- The moving platform of a vehicle's lift: a nut raises it, four posts guide it, and a slewing ring on top carries 600 kg.
- Datum: the lift axis; y rearward.
- Nut, from below: 139.9 mm pilot, six M8 on 160.
- Guide sleeves, from below: 48 mm, at x = ±150, y = ±135; four M6 on 60 each.
- Ring, on top: eight M8 on 248, 8 mm dowels at y = ±124.
- Turning gearbox, from below: 60 mm nose at y = -200, four M6 on 82. M12 sensor at x = -115, y = -200.
- Stop rods M10 at x, y (±135, 0); guard M5 (±46, -204); grease nipple M6 (69, 40).
- A driver must pass it to screws below, at x = ±175, y = ±66 and ±88, x = ±96, y = 161, and x = ±170, y = -186.
- Load: 5.9 kN, 100 mm off centre, its centre up to 1 m above the floor. The vehicle brakes at up to 1.1 m/s² with the lift up, when this plate is 310 mm above the floor.
- Room: x ±187, y -244 to 172. The plate rises through an opening in the cover, x ±212, y -269 to 197, with corners of 62 mm radius, and must stay 25 mm from its edge all round, so that no finger is crushed.
- 200 a year.

Everything here hangs on how truly the bores lie to one another. If the sleeves are out of line with the nut, the lift binds. So I use one flat 20 mm plate of 6061-T6, laser-cut to outline, with the nut, sleeve and gearbox seats milled in one set-up from below.

The off-centre load bends the plate with 5.9 × 0.1 = 0.59 kN m. Braking adds 600 × 1.1 × 0.69 = 455 N m, which makes 1.05 kN m. Even if all of it crossed the narrowest section, 196 mm wide beside the nut, that is about 80 MPa, a third of what the alloy yields at. The thickness serves the threads and the sleeves' seats more than the strength.

The body is 374 x 344 mm, which leaves 37 mm round each post's centre. A tapered nose runs to y = -244 for the gearbox and the sensor. Notches 8 mm in radius open the edge over the side and rear screws below, and the front two lie clear beside the nose, so the lift can be bolted down with this plate in place. The dowels sit in blind seats with 4 mm vents through which they can be driven out.

The model, in CadQuery:

```python
"""Carriage."""

import math
import cadquery as cq

SIDES = (1, -1)
CLEAR = {3: 3.4, 4: 4.5, 5: 5.5, 6: 6.6, 8: 9, 10: 11}  # clearance holes, ISO 273
COUNTERBORE = {5: (10, 5.5), 6: (11, 6.5), 8: (15, 8.5), 10: (18, 10.5)}  # diameter and depth
LEAD_IN = 0.5


def polar(radius, angle, centre=(0, 0)):
    return (centre[0] + radius * math.cos(math.radians(angle)), centre[1] + radius * math.sin(math.radians(angle)))


def bolt_circle(diameter, count, start=0, centre=(0, 0)):
    return [polar(diameter / 2, start + 360 * k / count, centre) for k in range(count)]


def corners(x, y, centre=(0, 0)):
    return [(centre[0] + a * x, centre[1] + b * y) for a in SIDES for b in SIDES]


BED_SIDE_BOLT = (175, 66)
BED_REAR_BOLT = (96, 161)
PLATE_T = 20
MODULE = 2.5
SLEW_TEETH = 140
TURN_PINION_TEETH = 20
SLEW_INNER_BOLTS = bolt_circle(248, 8, 22.5)
SLEW_DOWELS = bolt_circle(248, 2, 90)
DOWEL_D, DOWEL_L, DOWEL_SEAT, DOWEL_VENT = 8, 24, 7.98, 4  # pressed half way in
DOWEL_DEPTH = DOWEL_L / 2 + 0.5
TURN_PINION_AT = (0, -MODULE * (SLEW_TEETH + TURN_PINION_TEETH) / 2)
TURN_REDUCER = dict(nose=60, bolts=bolt_circle(82, 4, 45, TURN_PINION_AT), screw=6)
HOOD_BOLTS = [(TURN_PINION_AT[0] + s * 46, TURN_PINION_AT[1] - 4) for s in SIDES]
CARRIAGE_MARGIN, CARRIAGE_NOSE = 37, (138, 44)  # round the posts; half width and reach past the pinion
NOTCH_R = 8  # the carriage is notched over the screws of the bed and the harness trays
NUT_D = 140
NUT_BOLTS = bolt_circle(160, 6)
NIPPLE_R = 80
NIPPLE_ANGLE = 30
NIPPLE_AT = polar(NIPPLE_R, NIPPLE_ANGLE)
POST_X = 150
POST_Y = 135
POSTS = corners(POST_X, POST_Y)
BUSH_SEAT = 48
BUSH_BOLTS = [p for post in POSTS for p in bolt_circle(60, 4, 45, post)]
ROD_X = 135
HOME_AT = (-115, -200)
PROBE_HOLE = 12.5
DUCT_BOLTS = [(BED_SIDE_BOLT[0], s * 88) for s in SIDES]
RODS = [(s * ROD_X, 0) for s in SIDES]
CARRIAGE_TAPS = {5: HOOD_BOLTS, 6: [*BUSH_BOLTS, NIPPLE_AT], 8: SLEW_INNER_BOLTS, 10: RODS}

nose, side = TURN_PINION_AT[1] - CARRIAGE_NOSE[1], CARRIAGE_NOSE[0]
bolt, tray = BED_SIDE_BOLT[1], DUCT_BOLTS[0][1]
half_x, half_y = POST_X + CARRIAGE_MARGIN, POST_Y + CARRIAGE_MARGIN

tongue = (
    cq.Workplane("XY")
    .polyline([(-side, -POST_Y), (-side, HOME_AT[1] - 20), (-CARRIAGE_NOSE[1], nose), (CARRIAGE_NOSE[1], nose), (side, -POST_Y)])
    .close()
    .extrude(PLATE_T)
)
side_notches = (
    cq.Workplane("XY")
    .rarray(2 * half_x, tray + bolt, 2, 2)
    .rect(2 * (half_x - BED_SIDE_BOLT[0] + NOTCH_R), tray - bolt + 2 * NOTCH_R)
    .extrude(PLATE_T)
    .edges("|Z")
    .fillet(NOTCH_R)
)
rear_notches = (
    cq.Workplane("XY")
    .pushPoints([(s * BED_REAR_BOLT[0], half_y) for s in SIDES])
    .slot2D(2 * (half_y - BED_REAR_BOLT[1]) + 2 * NOTCH_R, 2 * NOTCH_R, 90)
    .extrude(PLATE_T)
)
carriage = (
    cq.Workplane("XY")
    .rect(2 * half_x, 2 * half_y)
    .extrude(PLATE_T)
    .edges("|Z")
    .fillet(CARRIAGE_MARGIN)
    .union(tongue)
    .edges("|Z")
    .edges(cq.selectors.BoxSelector((-side - 1, nose - 1, -1), (side + 1, -POST_Y - 1, PLATE_T + 1)))
    .fillet(10)
    .cut(side_notches)
    .cut(rear_notches)
)

carriage = (
    carriage.faces(">Z")
    .workplane(origin=(0, 0, PLATE_T))
    .pushPoints([(0, 0)])
    .hole(NUT_D)
    .pushPoints([TURN_PINION_AT])
    .hole(TURN_REDUCER["nose"])
    .pushPoints(POSTS)
    .hole(BUSH_SEAT)
    .pushPoints(NUT_BOLTS)
    .hole(CLEAR[8])
    .pushPoints(SLEW_DOWELS)
    .hole(DOWEL_SEAT, DOWEL_DEPTH)
    .pushPoints(SLEW_DOWELS)
    .hole(DOWEL_D - 0.2, DOWEL_DEPTH + 1)
    .pushPoints(SLEW_DOWELS)
    .hole(DOWEL_VENT)
    .pushPoints([HOME_AT])
    .hole(PROBE_HOLE)
    .pushPoints(TURN_REDUCER["bolts"])
    .cboreHole(CLEAR[TURN_REDUCER["screw"]], *COUNTERBORE[TURN_REDUCER["screw"]])
)
for size, points in CARRIAGE_TAPS.items():
    carriage = carriage.pushPoints(points).hole(size)

# Chamfers the mouths of the large bores
carriage = (
    carriage.faces("<Z")
    .edges("%CIRCLE")
    .filter(lambda e: any(abs(2 * e.radius() - d) < 0.01 for d in (NUT_D, BUSH_SEAT, TURN_REDUCER["nose"])))
    .chamfer(LEAD_IN)
)

result = carriage
```
